The output hub of a spring-charging gearbox turns at about 15 rpm in two of these bearings, one in each 3 mm steel gearbox plate, for a few seconds after each closing; 40,000 a year. The hub's journal is 19.93 mm in diameter and the plate's hole 24.00 mm, and the more heavily loaded bearing takes 340 N across the shaft. Between the plate's inner face and the parts that turn with the hub there is 1.7 mm, and the bearing must also keep those from rubbing on the plate; nobody will oil it after assembly.

Slow, short runs without later oiling suit porous bronze that holds its own oil. Sintering gives the finished shape, flange included, with no machining.

The bush is a sleeve with a 2 mm wall that fills the plate's 3 mm thickness. Its outside is 24.04 mm, so it presses into the 24.00 mm hole. Pressing closes the bore by about the same 0.04 mm; I therefore make the bore 20.04 mm, and it ends near 20.00 mm, with 0.07 mm of running clearance. A sleeve with a square end has nothing to lead it into the smaller hole, so it can start askew or shave. Its outer edge there therefore has a chamfer of 0.4 mm at 45 degrees, which the sintering tool forms. The end is then 23.24 mm across and enters freely, and 2.6 mm of the sleeve's length still grips the plate.

A flange 28 mm across and 1.5 mm thick lies against the plate's inner face. It takes end thrust, leaves 0.2 mm of play, and lengthens the bearing to 4.5 mm. The pressure is then 340 N over 20 by 4.5 mm, or 3.8 MPa, which is light at this speed.

Both plates take the same part, flange inward.

The part in OpenSCAD (millimetres):

```openscad
// Hub bush.

$fn = 96;

BUSH_WALL = 2;
BUSH_FIT = 0.04;
BUSH_LEAD = 0.4;  // chamfer that leads the sleeve into the plate's hole
GEAR_PLATE_T = 3;
HUB_D = 20;
HUB_FLANGE_T = 1.5;

module hub_bush() {
    bore = (HUB_D + BUSH_FIT) / 2;
    rim = HUB_D / 2 + 4;
    seat = bore + BUSH_WALL;
    rotate_extrude()
        polygon([
            [bore, -GEAR_PLATE_T],
            [seat - BUSH_LEAD, -GEAR_PLATE_T],
            [seat, BUSH_LEAD - GEAR_PLATE_T],
            [seat, 0],
            [rim, 0],
            [rim, HUB_FLANGE_T],
            [bore, HUB_FLANGE_T]
        ]);
}

hub_bush();
```
